- Closes the back of a directional condenser capsule. It keeps dust and breath out, yet lets sound through to the front diaphragm.
- It gives no signal, and must not be drawn to the plate behind it, which is at 53 V and only 0.04 mm away.
- A clamp ring, Ø34 outside and Ø26 inside, holds it against a spacer of the same outline. Everything inside Ø26 must be free to move.
- Thirteen M1.6 screws pass through on a 15 mm radius: one at 0°, twelve at 30° steps starting from 15°. The clamp ring and the spacer also have a Ø1.8 hole at 180°, which stays empty: the screw there comes from the capsule's front half and ends inside the plate.
- It should move like the front diaphragm, which is tensioned to 50 N/m and held at its centre by a Ø3.6 terminal.
- Room air at 5 to 40 °C, with moist breath.
- Needed: 20,000 a year.

To pass sound, the film must weigh very little: 6 µm of polyester is about 8 g/m². Polyester also takes up little moisture, so breath hardly changes its tension.

It has no metal coating and so forms no second electrode for the 53 V plate. Nothing fixes its centre, so the whole Ø26 can move. The front film is held there, so at equal tension the same pressure shifts only (13⁴ − 1.8⁴ − (13² − 1.8²)² / ln(13 / 1.8)) / 13⁴ = 0.513 times as much air with it. At 50 N/m this film would therefore not move like the front one: it would yield about twice as much. So it is stretched to 50 / 0.513 = 97 N/m before it is glued. The stress is then 0.097 N/mm / 0.006 mm = 16 MPa, far below its strength.

The film is stretched and glued to its clamp ring first. Only then does a laser cut the Ø34 rim and the fourteen Ø1.8 holes, because loose film with holes could not be stretched evenly. The holes leave 0.1 mm round each M1.6 screw.

The part in CadQuery (millimetres):

```python
"""Rear diaphragm."""

import cadquery as cq

M16_CLEAR = 1.8
CAPSULE_D = 34
SCREW_CIRCLE_R = 15
CLAMP_SCREWS = 12
FILM_T = 0.006  # stretched to 97 N/m before it is glued to the clamp ring
TIE_HOLES = [(SCREW_CIRCLE_R, 0), (-SCREW_CIRCLE_R, 0)]  # the screws that join the halves

result = (
    cq.Workplane("XY")
    .circle(CAPSULE_D / 2)
    .polarArray(SCREW_CIRCLE_R, 180 / CLAMP_SCREWS, 360, CLAMP_SCREWS)
    .circle(M16_CLEAR / 2)
    .pushPoints(TIE_HOLES)
    .circle(M16_CLEAR / 2)
    .extrude(FILM_T)
)
```
